A driverless stacker must feel that a pallet is fully on its forks, and this is the moving surface that the pallet pushes. It is carried on four 12 mm sliding pins with M6 threads in their ends, at y = ±190, z = 375 and y = ±368, z = 76 mm, with y from the middle and z from the forks' top. The lightest pallet weighs 15 kg, and its deck lies at z = 36 to 63 while it stands on the floor and at 0 to 27 once lifted; a stuck one can be pushed with 3.4 kN. Springs hold the surface forward with 13 N, an inductive switch behind it at y = 55, z = 30 has its range on steel, and after 9 mm of travel it lands on two solid blocks at |y| = 145 to 375, which taper above z = 15 to |y| = 220 to 300 at z = 130. The carriage behind it is 790 mm wide.

The inductive switch needs steel, and the surface must be stiff yet light enough for the pins. A flat 4 mm sheet of S235, laser cut, weighs about 10 kg.

- The lower edge is at z = 8. It clears the forks and still gives the deck of a lifted pallet 19 mm to push on.
- The hard push comes from a pallet on the floor, below z = 63 and right in front of the two stop blocks. The sheet is squeezed there and hardly bent, so it needs no folds or ribs.
- It is 788 wide, 1 inside the carriage at each side, and reaches z = 402, so that goods leaning over the pallet also meet it.
- Four 6.6 holes take the M6 screws into the pins.
- The upper corners have R55 and the lower ones R10. All edges are to be broken by 0.4 on both faces, because this sheet faces people when the truck is empty; the program draws them sharp, so the drawing must carry this as a note.

CAD program (CadQuery, mm):

```python
"""Pallet plate, drawn lying flat: x and y here are the brief's y and z, and the thickness runs from the back face at z = 0 toward the pallet."""

import cadquery as cq

BACK_HALF = 395
BACK_R = 55
FLAP_T = 4
FLAP_TOP = 402
FLAP_PINS = [(s * y, z) for y, z in ((190, 375), (368, 76)) for s in (-1, 1)]
CLEAR = {3: 3.4, 4: 4.5, 5: 5.5, 6: 6.6, 8: 9, 10: 11, 12: 13.5, 16: 17.5}

half = BACK_HALF - 1

result = (
    cq.Workplane("XY", origin=(0, 8, 0))
    .box(2 * half, FLAP_TOP - 8, FLAP_T, centered=(True, False, False))
    .edges("|Z and <Y").fillet(10)
    .edges("|Z and >Y").fillet(BACK_R)
    .faces(">Z").workplane(origin=(0, 0, FLAP_T))
    .pushPoints(FLAP_PINS)
    .hole(CLEAR[6])
)
```
